This link is the end of a push rod and connects it to a hand lever's crank pin.

- Rod: M10 threaded steel, its axis in line with the pin, joined for good.
- Pin: 6 mm, 20 mm from the lever's pivot.
- The lever has two discs of 32.5 mm radius round the pivot, 6 mm apart, and the pin spans them. Between the discs lies a hub of 10 mm radius, also round the pivot.
- With the lever raised, the pivot lies alongside the rod: 15 mm back from the pin and 13.2 mm above the rod's axis. In every other position it is farther from the link's path.
- Force along the rod: up to 2.6 kN, either way, from a hand force of 250 N at the middle of the lever's grip, 138 mm from the pivot.
- 4,000 a year; no die available.

The 10 mm rod cannot enter a 6 mm gap, so a flat link must reach in for it. It is 5 mm S355, laser-cut, which leaves 0.5 mm at each disc. The rod ends 56 mm from the pin, about 9 mm outside the discs when the lever is raised.

A straight bar 17 mm wide would hit the hub, whose edge comes to 3.2 mm from the rod's axis. The upper side is therefore notched down to 1.5 mm above the axis, leaving 1.7 mm. The neck that remains is 10 mm wide and its middle lies 3.5 mm off the line of force: 52 MPa of direct stress and 109 of bending, about 161 in all, less than half of the 355 at which the steel yields.

At the rod's end a slot, 12 mm deep and 10.2 mm wide, takes the thread for welding along both sides and keeps it in line. The welded pair is then zinc-plated.

The part in build123d (millimetres):

```python
"""Hook link. Slotted for the rod at x = 0; the notch clears the lever's hub when the handle is raised."""

from build123d import *

PLAY = 0.2
ROD_D = 10
ROD_LAP = 12
HOOK_T, HOOK_L, HOOK_W, HOOK_NECK = 5, 68, 17, 10
HOOK_STEP, HOOK_CORNER = 38, 4
CRANK_PIN_D = 6

half, neck = HOOK_W / 2, HOOK_NECK - HOOK_W / 2
with BuildPart() as hook:
    with BuildSketch() as shape:
        Polygon((0, -half), (HOOK_L, -half), (HOOK_L, neck), (HOOK_STEP + half - neck, neck), (HOOK_STEP, half), (0, half), align=None)
        with Locations((HOOK_L, 0)):
            Circle(half)
        fillet(shape.vertices().filter_by(lambda v: 1 < v.X < HOOK_L - 1), HOOK_CORNER)
        Rectangle(2 * ROD_LAP, ROD_D + PLAY, mode=Mode.SUBTRACT)
    extrude(amount=HOOK_T)
    with Locations((HOOK_L, 0)):
        Hole((CRANK_PIN_D + PLAY) / 2)

result = hook.part
```
